Two cranks on one upright shaft drive the hooks of an autoclave door, and both must point the same way so that the hooks share the load. The shaft is 15.95 mm in diameter and its axis stands 19.5 mm in front of the door disc's flat outer face; a 12 mm link pin runs 19 mm from that axis, between two links that leave 16.4 mm for the crank. When locked, the pin's radius leans 19 degrees toward the disc and the links lean 13, so their thrust of 14.2 kN at 2.8 bar, or 21.3 kN at proof, turns the crank further toward locked; it needs a firm stop there and another after 84 degrees of unlocking, under a motor torque of 6 N m. Yearly need: 800, for warm and damp surroundings.

The stops belong on the crank itself. Steam turns it toward locked with 14.2 × 19 × sin 6° = 28 N m, and a toe that lands on the disc takes this at once, without sending it through the shaft or its cross pin. The toe touches 14.2 mm to the side of the axis, so it presses with 2.0 kN, or 3.0 kN at proof. A second toe lands at the other end of the 84 degrees. Both are 8 mm wide and reach 25 mm from the axis.

All of this is one flat outline, so I laser cut it from 15 mm plate, which leaves 0.7 mm beside each link. The hub is 28 mm across. Between the two bores 5 mm of steel remains.

The link pin turns under load, so the crank is 420 hardened to 42 HRC, with both bores ground afterwards. A 5 mm cross hole, drilled in a jig square to the arm, sets the same angle on both cranks.

The model, in OpenSCAD:

```openscad
// Crank.

$fn = 96;

RING_FACE = -8;
DISC_T = 15;
DISC_FACE = RING_FACE - 1.5;
DISC_BACK = DISC_FACE - DISC_T;
SHAFT = [450, -44];
SHAFT_HOLE = 16;
CRANK_T = 15;
CRANK_R = 19;
CRANK_TURN = 19;
LOCK_SWING = 84;  // locked 6 degrees past dead centre
LINK_HOLE = 12.05;
CROSS_PIN = 5;

toe_r = 21;
toe_w = 8;
lean = asin((DISC_BACK - SHAFT.y - toe_w / 2) / toe_r);

module arm(r, angle, w) {
    rotate(angle)
        hull() {
            circle(d = w);
            translate([r, 0]) circle(d = w);
        }
}

difference() {
    linear_extrude(height = CRANK_T, center = true)
        difference() {
            union() {
                circle(r = 14);
                arm(CRANK_R, 0, 20);
                arm(toe_r, lean - CRANK_TURN, toe_w);
                arm(toe_r, 180 - lean + LOCK_SWING - CRANK_TURN, toe_w);
            }
            circle(d = SHAFT_HOLE);
            translate([CRANK_R, 0]) circle(d = LINK_HOLE);
        }
    rotate([90, 0, 0])
        cylinder(d = CROSS_PIN, h = 40, center = true);
}
```
